Two upright side frames hold a quadcopter's flight camera between them and support the front of the roof. Datum for one frame: x from the roof screw's axis, forward; y from the frame's middle plane; z from the floor plate. All in mm.

- Floor and roof plates are 28 apart, 2.5 and 2 thick.
- M3 screws: from below at x 8.5, reaching 5.5 into the frame; from above at x 0, reaching 4. Both are undone often.
- Locating holes, 2.5 across: floor x -3.5, roof x -12.5.
- The camera, up to 20 wide, passes between the frames, whose middle planes are 27.2 apart.
- It hangs in a soft insert on each side. Its two M2 screws swing at 3.6 radius about x 0.5, z 15.3, through 40 degrees or more, and need an opening.
- The roof presses each frame with about 4 N.
- 2,000 a year, left and right together, used outdoors.

Making the frame symmetric about its middle plane lets one mould serve left and right. I choose glass-filled nylon, injection moulded and parted on that plane, with 1.5 degrees of draft on the front and rear edges. The foot and head are square and have none: a slide at each end, drawn along z, forms them and cores the hole for the insert.

The frame is 4.4 mm thick, with 5.4 mm rails at foot and head. M3 threads cut in nylon would wear, so brass inserts go into 4 mm holes. Round each one the rail swells to a 7 mm boss, which leaves 1.5 mm of nylon. The bosses reach 3.5 mm from the middle plane, so 20.2 mm stays free for the camera.

A peg at each end, 2.3 mm across and 1.7 mm long, stops the frame turning on its screw. The slanted window is 11.9 mm high and gives the camera's screws their swing. Its draft leaves a crest at the parting that bites into the soft insert.

The part in CadQuery (millimetres):

```python
"""Camera cheek. Symmetric about its middle plane, the parting, so that one moulding serves both sides."""

import cadquery as cq

PLATE_T = 2.5
ARM_T = 5.5
SHORT_POST = 20
LONG_POST = ARM_T + PLATE_T + SHORT_POST
CHEEK_X, CHEEK_Y = 65.5, 13.6  # the cheek's top screw, from the middle of the quadcopter, as are the screw and pegs below; a 20 mm camera passes between the cheeks' bosses
NOSE_SCREW_AT = (74, CHEEK_Y)
LOWER_PEG_AT, UPPER_PEG_AT = (62, CHEEK_Y), (53, CHEEK_Y)
PEG_D = 2.3
PEG_L = 1.7
PEG_LEAD = 0.3
HEAT_SET_D = 4
CHEEK_PROFILE = [(-17, 30, 0), (-17, 17.5, 9), (-5.5, -2, 0), (12, -2, 0), (12.8, 12.5, 9), (2.2, 30, 0)]
CHEEK_FACE, CHEEK_RAIL = 2.2, 2.7  # half thicknesses: of the frame, and of the rails at its foot and head
CHEEK_SECTION = [(CHEEK_RAIL, 0), (CHEEK_RAIL, 1), (CHEEK_FACE, 2.6), (CHEEK_FACE, 25), (CHEEK_RAIL, 27), (CHEEK_RAIL, LONG_POST)]
CHEEK_FLUTES = [(4.9, 4.4, 0.6, 4.5), (23.4, 2.6, 0.4, -4)]  # height, width, depth, and where it runs out
CHEEK_LAND, CHEEK_DRAFT, CHEEK_BEVEL = 1.4, 1.5, 35
BOSS_D = 7  # the rails swell round each thread insert, to leave it 1.5 of nylon
FOOT_BOSS_H, HEAD_BOSS_H, BOSS_RUN_OUT = 5.6, 4.3, 1.6
BOSS_HOLE_TIP, BOSS_HOLE_TIP_D = 0.8, 3  # each hole runs on past its boss, narrowing
CHEEK_WINDOW = [(-13.3, 20.7, 2.3), (-6.7, 8.8, 5), (10.6, 8.8, 2.7), (3, 20.7, 5)]
WINDOW_DRAFT = 3  # it leaves a crest at the parting, which bites into the insert


def shape(corners):
    """The face inside an outline of rounded corners."""
    points = [c[:2] for c in corners]
    sketch = cq.Sketch().polygon(points + points[:1])
    for x, y, radius in corners:
        if radius:
            sketch = sketch.reset().vertices(cq.selectors.NearestToPointSelector((x, y, 0))).fillet(radius)
    return sketch.reset()


def cheek_bosses():
    """The mouth of each thread insert's hole, with y into the cheek, and the height of its boss."""
    return [(cq.Plane(origin=(NOSE_SCREW_AT[0] - CHEEK_X, 0, 0), xDir=(1, 0, 0), normal=(0, -1, 0)), FOOT_BOSS_H),
            (cq.Plane(origin=(0, 0, LONG_POST), xDir=(1, 0, 0), normal=(0, 1, 0)), HEAD_BOSS_H)]


def turned(mouth, d, height, end_d, run_out):
    """A round boss or hole, which narrows past its height."""
    return (
        cq.Workplane(mouth)
        .polyline([(0, 0), (d / 2, 0), (d / 2, height), (end_d / 2, height + run_out), (0, height + run_out)])
        .close()
        .revolve(360, (0, 0, 0), (0, 1, 0))
    )


cheek = (
    cq.Workplane("XZ")
    .placeSketch(shape(CHEEK_PROFILE))
    .extrude(CHEEK_LAND, taper=CHEEK_DRAFT)
    .faces("<Y")
    .wires()
    .toPending()
    .extrude(CHEEK_LAND, taper=CHEEK_BEVEL)
)
section = (
    cq.Workplane("YZ")
    .polyline([(-half, z) for half, z in reversed(CHEEK_SECTION)] + [(1, 0), (1, LONG_POST)])
    .close()
    .extrude(LONG_POST, both=True)
)
cheek = cheek.intersect(section)

for height, width, depth, end in CHEEK_FLUTES:
    flute = (
        cq.Workplane("XZ")
        .workplane(offset=CHEEK_FACE)
        .center(end - LONG_POST / 2, height)
        .rect(LONG_POST, width)
        .workplane(offset=-depth)
        .center(-width / 2, 0)
        .rect(LONG_POST, 0.4)
        .loft()
    )
    cheek = cheek.cut(flute)

window = cq.Workplane("XZ").placeSketch(shape(CHEEK_WINDOW)).extrude(CHEEK_RAIL, taper=-WINDOW_DRAFT)
cheek = cheek.cut(window).mirror("XZ", union=True)

for x, z in (LOWER_PEG_AT[0] - CHEEK_X, -PEG_L), (UPPER_PEG_AT[0] - CHEEK_X, LONG_POST):
    cheek = cheek.union(cq.Workplane("XY", origin=(x, 0, z)).circle(PEG_D / 2).extrude(PEG_L))
cheek = cheek.faces("<Z or >Z").edges().chamfer(PEG_LEAD)

for mouth, height in cheek_bosses():
    cheek = cheek.union(turned(mouth, BOSS_D, height, 2 * CHEEK_FACE - 0.2, BOSS_RUN_OUT))
    cheek = cheek.cut(turned(mouth, HEAT_SET_D, height, BOSS_HOLE_TIP_D, BOSS_HOLE_TIP))

result = cheek
```
